Design the housing for a 10.1 inch touch screen on top of a robot. Datum: centre of the screen's front face, y up the screen, depth measured backward.

The screen's cover glass is 238 × 164 × 1.5 mm with 12 mm corners, and is to lie flush and be taped in. Its electronics, 226 × 146 mm, reach 5.5 mm deep.

Behind, a steel bracket has four M4 threads at x ±24, y 20 and 36, and a cable grommet, 17 mm across, at y 31. An aluminium plate, 204 × 130 × 3 mm, will be bonded inside to spread the load of the M4 button heads, which stand 2.2 mm high.

People press the screen with up to 100 N, 60 mm above its centre. It should look thin from the side and stay within 25 mm of depth. 3,000 a year, indoors.

A shallow tray, 242 × 168 × 15 mm, holds the stack. Plate, screw heads and electronics need 3 + 2.2 + 5.5 = 10.7 mm. With a 2.2 mm floor there are 2.1 mm to spare.

Injection moulding in PC-ABS gives the tray and its glass seat in one shot. The seat is a step 1.7 mm deep, with 0.4 to 0.5 mm of gap round the glass and a ledge about 2 mm wide for tape. That depth takes the 1.5 mm glass and 0.2 mm of tape: in a step only as deep as the glass, the glass would stand 0.2 mm proud instead of flush. A thin rim protects the glass's edge.

The sides are upright for only 5 mm. From there the back slopes in by 16 mm all round, so that from the side one sees a thin edge. The flat floor that remains just takes the plate.

The floor has four 4.5 mm screw holes and an 18 mm hole for the grommet. A push 60 mm up tries to tip the tray on its four screws, and the bonded plate keeps that load off the thin floor. The sprue sits where the neck hides it.

CAD program (build123d, mm):

```python
"""Head shell. The origin is the centre of the screen's front face; z points forward, so depths are negative."""

import math
from build123d import *

SIDES = (1, -1)
GAP = 0.5  # round the glass, before draft
HEAD_WIDE, HEAD_HIGH, HEAD_DEEP, HEAD_R, HEAD_WALL = 242, 168, 15, 14, 2.2
HEAD_SCREWS = [(24, 20), (24, 36)]
HEAD_CABLE = (0, 31)
HEAD_HOLE = 14
GLASS_THICK, GLASS_IN, TAPE_THICK = 1.5, 2, 0.2  # the tape lies under the glass, whose face is flush with the rim
CLEAR = {3: 3.4, 4: 4.5, 5: 5.5, 6: 6.6, 8: 9}


def tan(degrees):
    return math.tan(math.radians(degrees))


def sin(degrees):
    return math.sin(math.radians(degrees))


def both(points):
    """Each point, and its mirror image on the robot's other side."""
    return [(side * x, *rest) for side in SIDES for x, *rest in points if x or side > 0]


def turns(points):
    """Each corner of a polygon: its place, its radius, the ways back and on, and half its angle."""
    for before, corner, after in zip(points[-1:] + points[:-1], points, points[1:] + points[:1]):
        at = Vector(*corner[:2])
        back, on = (Vector(*before[:2]) - at).normalized(), (Vector(*after[:2]) - at).normalized()
        yield at, corner[2] if len(corner) > 2 else 0, back, on, back.get_angle(on) / 2


def outline(points):
    """A polygon whose corners (u, v, radius) are rounded."""
    ends = [(at + back * (r / tan(half)), r and at + (back + on).normalized() * (r / sin(half) - r), at + on * (r / tan(half))) for at, r, back, on, half in turns(points)]
    edges = []
    for (start, middle, end), (following, _, _) in zip(ends, ends[1:] + ends[:1]):
        if isinstance(middle, Vector):
            edges.append(Edge.make_three_point_arc(start, middle, end))
        if (following - end).length > 1e-6:
            edges.append(Edge.make_line(end, following))
    return Face(Wire(edges))


def oblong(x0, x1, y0, y1, radius=0):
    return [(x0, y0, radius), (x1, y0, radius), (x1, y1, radius), (x0, y1, radius)]


def centred(wide, high, radius=0):
    return oblong(-wide / 2, wide / 2, -high / 2, high / 2, radius)


def between(*sections):
    """A straight-sided solid through (face, z) sections."""
    return Solid.make_loft([(Pos(0, 0, z) * face).outer_wire() for face, z in sections], ruled=True)


def peg(x, y, z0, z1, d, draft=0.0):
    """A round post or hole of diameter d at z0 that narrows toward z1."""
    plane, high = Plane((x, y, z0), x_dir=(1, 0, 0), z_dir=(0, 0, z1 - z0)), abs(z1 - z0)
    return Solid.make_cone(d / 2, d / 2 - high * tan(draft), high, plane) if draft else Solid.make_cylinder(d / 2, high, plane)


def head_outline(inset):
    return outline(centred(HEAD_WIDE - 2 * inset, HEAD_HIGH - 2 * inset, max(HEAD_R - inset, 4)))


HEAD_OPENINGS = [*[(*at, CLEAR[4]) for at in both(HEAD_SCREWS)], (*HEAD_CABLE, HEAD_HOLE + 4)]

floor = HEAD_WALL - HEAD_DEEP
with BuildPart() as shell:
    add(between((head_outline(0), 0), (head_outline(0.2), -5), (head_outline(16), -HEAD_DEEP)))
    add(between(*[(head_outline(inset), z) for inset, z in ((3.6, 1), (3.8, -4.7), (16.6, floor))]), mode=Mode.SUBTRACT)
    add(between((head_outline(GLASS_IN - GAP), 1), (head_outline(GLASS_IN - GAP + 0.1), -GLASS_THICK - TAPE_THICK)), mode=Mode.SUBTRACT)
    add([peg(x, y, -HEAD_DEEP - 1, floor + 1, d, -1) for x, y, d in HEAD_OPENINGS], mode=Mode.SUBTRACT)

result = shell.part
```
